Air enters a fan-cooled power module through this guard, which is also the largest visible surface of its front.

Datum: centre of the air opening; depth from the front face; mm.

- Opening in the front frame: 76.6 x 36.8 with round ends. The visible field should lie flush with the face.
- The frame leaves depth 1.5 to 2.2 behind its edge for a rim. Room there: 86 x 41, but only 81 wide between z −10 and +10. In the upper right corner the window of a lock slider takes all from x 36.3 outward, between z 14.4 and 19.0.
- A bracket with its front at depth 4.0 takes M3 screws from behind at x −37.5, z 15.5 and x 37.5, z −15.5. It also backs the rim above and below the fan.
- Fan rotor begins at depth 5.6.
- IP20: a 12.5 mm ball pushed with 30 N must not reach the rotor.
- At least 60% open.
- Metal here must be earthed through the screws.
- Number a year: 100,000.

Open area and stiffness pull against each other, so I choose steel, where thin webs still hold: 0.7 mm DC01. Hexagons at 6.25 mm pitch with 0.8 mm webs are (5.45 / 6.25)² = 76% open inside the field, a little less at its edge. A 12.5 mm ball cannot enter a 5.45 mm cell.

The field is pressed forward by 1.5 mm, which brings it flush while the rim stays behind the frame. The cells run on through the sloped edge, so that it stiffens the sheet only a little. Its back is 4.9 mm from the rotor. Deflection under 30 N is to be tested.

Two ears in opposite corners hold clinched M3 posts, 2.5 mm long, which reach the bracket. The sheet is blanked, pressed, pierced from the front so that the burr lies behind, and painted black. The post holes are masked to keep the earth path.

CAD program (CadQuery, mm):

```python
"""Grille; y = 0 is the back of its rim, at depth 2.2, and the front face is at y = -2.2."""

from math import atan2, copysign, cos, pi, sin, sqrt, tan
import cadquery as cq

FACE = 2.2
AIR_W, AIR_H = 76.6, 36.8
GRILLE_W, GRILLE_H, GRILLE_R, GRILLE_T = 80.4, 40.4, 17.5, 0.7  # its rim lies in a recess behind the bezel's face
GRILLE_RISE, GRILLE_SLOPE, GRILLE_BEND = FACE - GRILLE_T, (15.7, 17.7), 1.5  # raised field, flush with the face; half heights of its top and foot
CELL_PITCH, CELL_WEB, CELL_R = 6.25, 0.8, 0.5
EARS = [(-37.5, 15.5), (37.5, -15.5)]
EAR_L = 24
POST_D = 4.2


def strip(reach, straight):
    """Section of the bent sheet, from the middle of the raised field out to the rim."""
    angle = atan2(GRILLE_RISE, GRILLE_SLOPE[1] - GRILLE_SLOPE[0])
    half = tan(angle / 2)
    inner, outer = GRILLE_BEND, GRILLE_BEND + GRILLE_T

    def side(y, shift, top_r, foot_r):
        """Ends of the two bends on one side of the sheet."""
        top, foot = GRILLE_SLOPE[0] + shift, GRILLE_SLOPE[1] + shift
        a, b = top_r * half, foot_r * half
        return [
            (top - a, y),
            (top + a * cos(angle), y + a * sin(angle)),
            (foot - b * cos(angle), y + GRILLE_RISE - b * sin(angle)),
            (foot + b, y + GRILLE_RISE),
        ]

    shift = GRILLE_T / 2 * half
    front = side(-FACE, shift, outer, inner)
    back = side(-GRILLE_RISE, -shift, inner, outer)
    return (
        cq.Workplane("ZY", origin=(straight, 0, 0))
        .moveTo(0, -FACE)
        .lineTo(*front[0])
        .tangentArcPoint(front[1], relative=False)
        .lineTo(*front[2])
        .tangentArcPoint(front[3], relative=False)
        .lineTo(reach, -GRILLE_T)
        .lineTo(reach, 0)
        .lineTo(*back[3])
        .tangentArcPoint(back[2], relative=False)
        .lineTo(*back[1])
        .tangentArcPoint(back[0], relative=False)
        .lineTo(0, -GRILLE_RISE)
        .close()
    )


def grille_outline():
    outline = cq.Workplane("XZ").rect(GRILLE_W, GRILLE_H).extrude(FACE).edges("|Y").fillet(GRILLE_R)
    for x, z in EARS:
        width = GRILLE_H - 2 * abs(z)
        ear = (
            cq.Workplane("XZ")
            .center(x - copysign(EAR_L - width, x) / 2, z)
            .slot2D(EAR_L, width)
            .extrude(FACE)
        )
        outline = outline.union(ear)
    return outline


def make_grille_dish(reach):
    """The pressed sheet before it is trimmed and pierced, about the middle of its back."""
    straight = (AIR_W - AIR_H) / 2
    return (
        strip(reach, straight)
        .extrude(straight)
        .union(strip(reach, straight).revolve(90, (0, 0, 0), (0, 1, 0)))
        .mirror("XY", union=True)
        .mirror("YZ", union=True)
    )


def grille_cells():
    column = CELL_PITCH * sqrt(3) / 2
    return (
        cq.Workplane("XZ")
        .pushPoints([(i * column, (j + i % 2 / 2) * CELL_PITCH) for i in range(-7, 8) for j in range(-3, 4)])
        .polygon(6, (CELL_PITCH - CELL_WEB) / cos(pi / 6))
        .extrude(FACE)
        .edges("|Y")
        .fillet(CELL_R)
        .intersect(cq.Workplane("XZ").slot2D(AIR_W + 0.6, AIR_H + 0.6).extrude(FACE))
        .solids()
        .filter(lambda cell: cell.Volume() > 4 * FACE)
    )


blank = (
    grille_outline()
    .cut(grille_cells())
    .cut(cq.Workplane("XZ").pushPoints(EARS).circle(POST_D / 2).extrude(FACE))
)
grille = make_grille_dish(GRILLE_H).intersect(blank)

result = grille
```
